The hands of a dancing toy robot are disco lights. This part is the transparent lower end of a hand; it must break the light of three lamps into many separate patches on the floor.

- Datum: z up along the hand's axis, 0 just under the top of the groove that holds the part, in mm.
- The wrist closes round it in two halves. Groove: radius 21.4, from z 0.05 down to −1.65, with two flats 41 apart. The opening below is 39.6 across.
- The lamp board rests in this part, its top at z = 0: 37 across, with two flats 35.2 apart parallel to the groove's, 1.2 thick. The lamps shine downward from about z = −2, near the axis.
- Board and part must not turn in the wrist.
- The hand may land first when the 420 g toy falls 850 mm.
- Nothing sharp; the user can't open it.
- Two to a toy: 400,000 a year.

A hand that lands first has to take up to 3.5 J, and clear polystyrene or acrylic would be likely to crack. Polycarbonate is tough and clear, and moulding copies polished facets straight from the cavity.

The outside is a bowl cut by 65 flats, in five rings and one at the tip, each 19.2 mm from a centre at z = −5. Alternate rings are staggered. The whole bowl passes the 39.6 mm opening.

Flat facets alone would only give a glow. Behind each of the 49 on the bowl, the inner face swells into a small lens of 11.5 mm radius. With an index of 1.585 its focal length is 11.5 / 0.585 = 20 mm, about the distance from the lowest lenses to the lamps, so each lamp gives each lens its own patch.

The wall is about 2 mm at the upright top ring of facets and 2.4 mm in the middle of each lens. A brim 1.6 mm thick fills the groove, and its flats, 40.8 mm apart, stop it turning. A rebate 1.2 mm deep, with flats of its own, holds the board.

The part in FreeCAD (millimetres):

```python
"""Dome. The brim's top is at z = 0. A lenslet behind each facet of the bowl throws a patch of light; the lamp board lies in the rebate."""

import math
import FreeCAD as App
import Part
from FreeCAD import Vector

DRAFT = 1
LEAN = 2
FIT = 0.1
BOARD_T = 1.2
FOREARM_BORE = [(6.9, -7), (9.3, -9.6), (13.7, -26.4), (10, -30.3), (10, -35.7), (21.4, -36.3), (21.4, -38), (19.8, -38.1)]
DOME_R = 19.2
DOME_T = 2
DOME_BRIM = 21.2
DOME_BRIM_T = 1.6
DOME_SKIRT, DOME_FACETS = 5, [(90, 16, 0), (71, 16, 0.5), (52, 16, 0), (34, 10, 0.5), (17, 6, 0), (0, 1, 0)]  # each ring's angle from the tip (the first is held to 86, for draft), count and stagger
LENSLET_R, LENSLET_H = 11.5, 0.4  # their focus, 20 mm away, is at the lamps
HAND_BOARD_D, HAND_BOARD_FLATS, BRIM_FLATS = 37, 35.2, 40.8


def tan(degrees):
    return math.tan(math.radians(degrees))


def polar(length, degrees, start=(0, 0)):
    return start[0] + length * math.cos(math.radians(degrees)), start[1] + length * math.sin(math.radians(degrees))


def point(axis, u, v, h):
    """h lies along the axis; u and v are the other two coordinates in their usual order."""
    return Vector(*{"X": (h, u, v), "Y": (u, h, v), "Z": (u, v, h)}[axis])


def post(axis, u, v, h0, h1, d, draft=0):
    """A pin of diameter d at h0, drawn in by the draft toward h1."""
    base, way, long = point(axis, u, v, h0), point(axis, 0, 0, h1 - h0), abs(h1 - h0)
    if draft:
        return Part.makeCone(d / 2, d / 2 - long * tan(draft), long, base, way)
    return Part.makeCylinder(d / 2, long, base, way)


def flatted(d, flats, t):
    """A disc with two flats, from z = 0 down to -t."""
    r, y = d / 2, flats / 2
    x = math.sqrt(r**2 - y**2)
    a, b, c, e = Vector(x, -y, 0), Vector(x, y, 0), Vector(-x, y, 0), Vector(-x, -y, 0)
    outline = Part.Wire([
        Part.Arc(a, Vector(r, 0, 0), b).toShape(),
        Part.LineSegment(b, c).toShape(),
        Part.Arc(c, Vector(-r, 0, 0), e).toShape(),
        Part.LineSegment(e, a).toShape(),
    ])
    return Part.Face(outline).extrude(Vector(0, 0, -t))


centre, bowl, lenslets = Vector(0, 0, -DOME_SKIRT), DOME_R - DOME_T, []
gem = post("Z", 0, 0, -DOME_BRIM_T, -DOME_SKIRT - DOME_R - 1, 2 * FOREARM_BORE[-1][0] - FIT, DRAFT)
for down, count, stagger in DOME_FACETS:
    for k in range(count):
        across, up = polar(1, min(down, 90 - 2 * LEAN) - 90)
        way = Vector(*polar(across, 360 * (k + stagger) / count), up)
        gem = gem.cut(Part.makeCylinder(2 * DOME_R, DOME_R, centre + way * DOME_R, way))
        if down < 90:
            side = Vector(*polar(1, 360 * (k + stagger) / count + 90), 0)
            lenslet = Part.makeSphere(LENSLET_R)
            lenslet.Placement = App.Placement(
                centre + way * (bowl - LENSLET_H + LENSLET_R),
                App.Rotation(way, side.cross(way), side, "ZXY"),
            )
            lenslets.append(lenslet)

dome = gem.fuse(flatted(2 * DOME_BRIM, BRIM_FLATS, DOME_BRIM_T)).removeSplitter()
dome = dome.cut(flatted(HAND_BOARD_D + 2 * FIT, HAND_BOARD_FLATS + 2 * FIT, BOARD_T))

hollow = Part.makeCone(bowl, bowl + FIT, DOME_SKIRT, centre)
hollow = hollow.fuse(Part.makeSphere(bowl, centre, Vector(0, 0, 1), -90, 0, 360))
for lenslet in lenslets:
    hollow = hollow.cut(lenslet)
dome = dome.cut(hollow)

result = dome.removeSplitter()
Part.show(result)
```
